A computer, a network switch and relays ride on a sheet deck beside a water pump. They need a watertight enclosure, IP65, that opens from above. The deck is its floor; this part is everything between deck and lid.

- Room on the deck: 530 mm wide, 230 mm deep with glands, 200 mm high, where a water hose crosses above.
- Contents, up to 93 mm high, go in from above. The largest is 128 mm deep; together they span 430 mm in width.
- The lid presses a 3 mm foam seal down. Its six M5 screws sit at 0 and 230 mm either side of the middle in width, and 80 mm either side in depth, in blind rivet nuts with a 7 mm body.
- Nine M20 cable glands at 50 mm spacing enter from the rear, above the contents.
- Hosed weekly; ammonia in the air.
- 120 a year.

The best seal is a flat rim with no joints in it. So the part is a pan turned upside down: its floor becomes the rim under the lid, and its four folded sides stand on the deck. It is 1 mm stainless 304, laser-cut and bent. The corners are welded shut, and the edges are welded to the deck.

The box is 480 x 180 mm and 170 mm high. The opening is 432 x 132 mm, which just passes the contents and leaves a rim 24 mm wide all round for the seal. The six 7 mm holes for the nuts lie in that rim, 10 mm in from the outside.

The glands have 20.5 mm holes in the rear wall, 125 mm above the deck. That is 32 mm above the tallest unit, so cables come in over everything.

The model, in CadQuery:

```python
"""Box wall. A pan that stands on its edges; its floor is the rim for the lid.

It is drawn rim down: z = 0 is the rim's upper face, z points to the deck, and the glands' wall lies at -y.
"""

import cadquery as cq

SIDES = (-1, 1)
SKIN = 1
GLAND_HOLE = 20.5


def grid(us, vs):
    return [(u, v) for u in us for v in vs]


def both(size):
    return (-size, size)


BOX_X = 240
BOX_D = 180
BOX_H = 170
BOX_RIM = 24
BOX_NUT_D = 7
BOX_SCREWS, BOX_GLAND_XS, BOX_GLAND_Z = grid((-230, 0, 230), both(80)), [50 * k for k in range(-4, 5)], 125  # the cables come in above the units


def fold(plane, u, depth, t, reach):
    """Sheet bent to a channel, 2u wide over all and 2 * reach long; the inside radius is one thickness."""
    r = 2 * t
    return (
        cq.Workplane(plane)
        .moveTo(-u, depth)
        .lineTo(-u, r)
        .tangentArcPoint((r - u, 0), relative=False)
        .lineTo(u - r, 0)
        .tangentArcPoint((u, r), relative=False)
        .lineTo(u, depth)
        .lineTo(u - t, depth)
        .lineTo(u - t, r)
        .tangentArcPoint((u - r, t), relative=False)
        .lineTo(r - u, t)
        .tangentArcPoint((t - u, r), relative=False)
        .lineTo(t - u, depth)
        .close()
        .extrude(reach, both=True)
    )


def pan(x, y, depth, t):
    """A sheet of 2x by 2y on z = 0 with all four edges folded up."""
    # the corners are drawn open by about 1 mm, and are welded shut with filler
    body = fold("XZ", x, depth, t, y - 2 * t).union(fold("YZ", y, depth, t, x - 2 * t))
    for s in SIDES:
        body = body.union(
            cq.Workplane("XY", origin=(s * (x - t / 2), 0, 3 * t))
            .box(t, 2 * (y - t - 0.3), depth - 3 * t, centered=(True, True, False))
        )
    return body


opening = (
    cq.Workplane("XY")
    .rect(2 * (BOX_X - BOX_RIM), BOX_D - 2 * BOX_RIM)
    .extrude(SKIN)
    .edges("|Z")
    .fillet(6)
)
screws = cq.Workplane("XY").pushPoints(BOX_SCREWS).circle(BOX_NUT_D / 2).extrude(SKIN)
glands = (
    cq.Workplane("XZ")
    .pushPoints(grid(BOX_GLAND_XS, [BOX_H - BOX_GLAND_Z]))
    .circle(GLAND_HOLE / 2)
    .extrude(BOX_D)
)

wall = pan(BOX_X, BOX_D / 2, BOX_H, SKIN).cut(opening).cut(screws).cut(glands)

result = wall
```
